A panelboard's door shuts flush in an opening of its front sheet. This piece lines the recess behind the opening on the latch side, stops the door and catches its bolt.

Datum: recess wall's face x = 0 (outward positive), back of the front sheet z = 0 (into the cabinet negative), mid-length y = 0.

- Front sheet: steel, 1.5 mm thick, opening edge at x = 4.5, opening 640 long. It carries this piece.
- Door: 638 long, edge at x = 3.5, inner face just in front of z = 0.
- Inner cover: its face is at z = -31. Close the recess down to it within 1 mm, without touching.
- Bolt: 13.2 wide (y) and 7 high (z), centred on y = 0, z = -13.4. It springs 3 mm past x = 0 with 5 to 11 N and strikes this piece at every slam.
- Free room behind the front sheet to x = 50.
- Indoors, in view when the door is open. 2,000 a year.

The piece needs a ledge, a wall and a catch, and one bend and a slot give all three. I laser-cut 1.5 mm DC01 and fold it into an angle 650 mm long, 5 mm past the opening at each end. Powder coat suits a face that shows.

The flange lies against the back of the front sheet and reaches x = 18.5, so 14 mm is hidden behind the sheet for spot welds. The door overlaps the ledge by 3.5 mm. The outer bend radius takes 3 mm of that, so the flat seat is narrow.

The wall ends at z = -30.7, 0.3 mm short of the inner cover.

The bolt drops into a round-ended slot of 32 x 9.4 mm, centred at z = -13.5. The bolt has at least 1.1 mm above and below, and over 7 mm at each side to take up a door that hangs high or low. The slot is cut with the blank.

The part in OpenSCAD (millimetres):

```openscad
// Strike frame.

$fn = 96;
eps = 0.01;

SHEET = 1.5;

BOX_D = 115;
FRAME_FLANGE = 18.5;
SIDE_FRAME_L = 650;
STRIKE_L = 32;
STRIKE_W = 9.4;
FRONT_Z = 84;  // face of the inner cover; this and BOX_D are measured from the cabinet's back
BOLT_H = 7;
BOLT_Z = 10;
BOLT_SPRING_Z = BOLT_Z + BOLT_H / 2;

function arc(centre, r, from, to, steps = $fn / 4) =
    [for (i = [0:steps]) let (a = from + (to - from) * i / steps) centre + r * [cos(a), sin(a)]];

// The section of the bent sheet, with an inside radius of one thickness.
module angle_section() {
    end = FRONT_Z - BOX_D + 0.3;
    centre = [2 * SHEET, -2 * SHEET];
    polygon(concat(
        [[FRAME_FLANGE, 0]],
        arc(centre, 2 * SHEET, 90, 180),
        [[0, end], [SHEET, end]],
        arc(centre, SHEET, 180, 90),
        [[FRAME_FLANGE, -SHEET]]
    ));
}

module slot(length, width) {
    hull()
        for (side = [-1, 1])
            translate([side * (length - width) / 2, 0])
                circle(d = width);
}

// An angle behind the front sheet: x = 0 is the recess's wall, z = 0 the ledge that the door shuts on.
module side_frame() {
    rotate([90, 0, 0])
        linear_extrude(SIDE_FRAME_L, center = true)
            angle_section();
}

difference() {
    side_frame();
    translate([-eps, 0, -BOLT_SPRING_Z])
        rotate([90, 0, 90])
            linear_extrude(SHEET + 2 * eps)
                slot(STRIKE_L, STRIKE_W);
}
```
